A robot's inner arm turns in a second bearing above its shoulder. This pin carries that bearing on the arm.

Heights are from the top face of the arm's hub.
- Hub: aluminium, with a 20 mm bore, open from above and 45 mm long.
- Bearing: 6005 (25 x 47 x 12 mm), lower face at +9.5. Its inner ring is 32 mm across at the shoulder, and turns with the arm.
- The bearing must be held against lifting off. Above it the room is 38 mm across.
- Bore and bearing must share one axis, with nothing to adjust.
- Radial load at the bearing: 1.2 kN in work, 5.4 kN in a crash.
- Never taken out in service. 600 a year.

The bearing's middle is 15.5 mm above the hub, so a crash bends the pin with 5.4 kN x 16.8 mm = 91 N m at the foot of the grinding groove. At 19.6 mm diameter that is about 120 MPa, well within C45.

It is turned from bar. The shank is ground to 20.04 mm, 0.04 over the bore, and pressed in, so no screw or clearance can shift it. Shank and 25.01 mm bearing seat are ground in one holding, which puts both on one axis. With the collar between them, that holding is between centres, and plain ends would give the centres no seat: each end has a 60 degree centre hole, drilled 2.5 mm, 5.3 mm across at its mouth and 5.5 mm deep. Between them a 31 mm collar, 9.5 high, sets the bearing's height and stays inside the inner ring's 32 mm. Small grooves at both shoulders let the wheel run out. A 1.3 mm groove above the bearing takes a standard retaining ring, with 2.7 mm of steel over it. The surface is blackened.

The part in build123d (millimetres):

```python
"""Journal."""

from build123d import *

LEAD_IN = 0.5  # chamfer on bores and spigots
BEARING_PRESS = 0.01
RELIEF = (1.3, 0.2)
TOP_BEARING = (25, 47, 12, 32)
TOP_BEARING_Z = 238
CLIP_SLOT = 1.3
JOURNAL_GROOVE_D = 23.9
ARM_BOSS = 228.5
JOURNAL_TOP = 254
JOURNAL_SHOULDER_D = 31
JOURNAL_SHANK, JOURNAL_PRESS = (20, 24), 0.04  # the bore's diameter and the shank's length; what the shank is ground over the bore
CENTRE_HOLE = (2.5, 5.3, 5.5)  # drill, mouth and depth
ORIGIN = [(0, 0)]


def turned(*profile, at=ORIGIN, on=Plane.XY, mode=Mode.ADD):
    """Revolves a profile of (radius, height) about each point."""
    shape = Solid.revolve(Face(Wire.make_polygon([(r, 0, z) for r, z in profile])), 360, Axis.Z)
    with Locations(*[on.location * Pos(*p) for p in at]):
        add(shape, mode=mode)


def band(r0, r1, z0, z1):
    return (r0, z0), (r1, z0), (r1, z1), (r0, z1)


def discs(d, z0, z1, **where):
    turned(*band(0, d / 2, z0, z1), **where)


def relief(d, shoulder, way=1):
    """The grinding wheel's run-out."""
    turned(*band(d / 2 - RELIEF[1], d / 2 + RELIEF[1], shoulder, shoulder + way * RELIEF[0]), mode=Mode.SUBTRACT)


def centre_hole(face, way):
    """A 60 degree centre, which holds the pin for grinding."""
    drill, mouth, depth = CENTRE_HOLE
    cone, floor = face + way * (mouth - drill) / 2 * 3 ** 0.5, face + way * depth
    turned((0, face), (mouth / 2, face), (drill / 2, cone), (drill / 2, floor), (0, floor), mode=Mode.SUBTRACT)


shoulder, top, groove = (z - ARM_BOSS for z in (TOP_BEARING_Z, JOURNAL_TOP, TOP_BEARING_Z + TOP_BEARING[2]))
shank, length = JOURNAL_SHANK
with BuildPart() as journal:
    discs(shank + JOURNAL_PRESS, -length, 0)
    discs(JOURNAL_SHOULDER_D, 0, shoulder)
    discs(TOP_BEARING[0] + BEARING_PRESS, shoulder, top)
    ends = journal.edges().filter_by(GeomType.CIRCLE).sort_by(Axis.Z)
    chamfer([ends[0], ends[-1]], LEAD_IN)
    turned(*band(JOURNAL_GROOVE_D / 2, TOP_BEARING[0], groove, groove + CLIP_SLOT), mode=Mode.SUBTRACT)
    relief(TOP_BEARING[0], shoulder)
    relief(shank, 0, -1)
    centre_hole(-length, 1)
    centre_hole(top, -1)

result = journal.part
```
